Stands on the end of a lifting arm and holds a plastic pad that carries a wafer's rim.
- Datum: carrier's axis, r outward; z = 0 is the arm's underside with the lift down.
- Arm: its end is 4.32 wide, 2.8 thick and round-tipped, from r = 148.2 to 154.8, with a hole for an M2 screw from below at r = 151.9.
- Pad: 6 wide, 3.9 high, centred at r = 152.8. Its press-in stem is 2 long and egg-shaped: 3.04 across, with a 2.24 nose 1.8 nearer the axis. Worn pads must come out without damage to the post.
- The wafer lies 1.18 above the pad's base.
- Turning fingers pass with their undersides at z = 25.2; stay 1.5 below them.
- Another carrier holds the wafer at z = 28.5; the 10 mm stroke must raise it at least 1.5 off that.
- Loads: 0.42 N from the wafer, 20 N from a wiping hand.
- 450 a year, for a cleanroom.

The height follows from two limits. The pad's top must stay below 25.2 - 1.5, so the post may be 19.8 high at most. Raised by 10, the wafer must reach 30.0, so it needs at least 18.8. At 19.5 the pad passes 1.8 under the fingers and lifts the wafer by 2.2.

In plan the post is 7.4 x 6, with a slot 4.4 wide and 2.8 deep in its foot. The slot is open toward the axis and leaves walls of 0.8 round the arm's end, so the post cannot twist on its single M2 screw. That small thread, 4.4 deep, is the reason for 7075 over a softer alloy. The post is milled and anodised.

The egg-shaped socket on top is 2.3 deep for a 2 mm stem, so the pad seats on its base. A 1.6 hole runs from the screw's thread up to the socket: with the screw out, a 1.5 pin pushes the old pad off. A 5 mm hole crosses the post at z = 12.5.

The model, in OpenSCAD:

```openscad
// Lift post.

$fn = 96;

RING_EDGE = 0.3;
PITCH = 0.4;  // M2
LIFT_TOP = 145.6;
ARM_T = 2.8;
TIP_W = 6;
TIP_R = 155.6;
ARM_EDGE = 0.3;
LIFT_ARM_Z = LIFT_TOP - ARM_T;
TENON_W = 4.4;
TENON_SCREW = 3.7;
POST_THREAD = 4.4;
POST_FOOT = 148.2;
POST_TOP = 162.3;
CROSS_HOLE_Z = 155.3;
CROSS_HOLE_D = 5;
WAFER_D = 300;
POCKET_D = WAFER_D + 0.4;
PAD_CONE_R = 2.6;
PAD_R = POCKET_D / 2 + PAD_CONE_R;
STEM_D = 3;
STEM_L = 2;
STEM_NOSE_D = 2.2;
STEM_NOSE = 1.8;
eps = 0.01;

// A rectangle with chamfered corners, from x = 0 and centred on y.
module chamfered(length, width, edge) {
    hull() {
        translate([0, edge - width / 2])
            square([length, width - 2 * edge]);
        translate([edge, -width / 2])
            square([length - 2 * edge, width]);
    }
}

// Takes the arm's end, its tenon, in the post's foot
module mortise(foot, heel) {
    hull()
        for (x = [foot, heel - TIP_W / 2])
            translate([x, 0])
                circle(d = TENON_W);
}

// Egg-shaped, so that a pad goes in only with its ledge toward the wafer
module stem_plan(x) {
    hull() {
        translate([x, 0])
            circle(d = STEM_D);
        translate([x - STEM_NOSE, 0])
            circle(d = STEM_NOSE_D);
    }
}

// x is the radius from the carrier's axis; z = 0 is the arm's underside.
module lift_post() {
    top = POST_TOP - LIFT_ARM_Z;
    cross = CROSS_HOLE_Z - LIFT_ARM_Z;
    difference() {
        translate([POST_FOOT, 0, 0])
            linear_extrude(top)
                chamfered(TIP_R - POST_FOOT, TIP_W, ARM_EDGE);

        translate([0, 0, -eps])
            linear_extrude(ARM_T + eps)
                mortise(POST_FOOT, TIP_R);

        // M2
        translate([POST_FOOT + TENON_SCREW, 0, ARM_T - eps])
            cylinder(d = 2, h = POST_THREAD + eps);

        // with the screw out, a pin of 1.5 pushes a worn pad out from below
        translate([POST_FOOT + TENON_SCREW, 0, -eps])
            cylinder(d = 2 - PITCH, h = top + 2 * eps);

        translate([(POST_FOOT + TIP_R) / 2, 0, cross])
            rotate([90, 0, 0])
                cylinder(d = CROSS_HOLE_D, h = TIP_W + 2 * eps, center = true);

        translate([0, 0, top - STEM_L - RING_EDGE])
            linear_extrude(STEM_L + RING_EDGE + eps)
                stem_plan(PAD_R);
    }
}

lift_post();
```
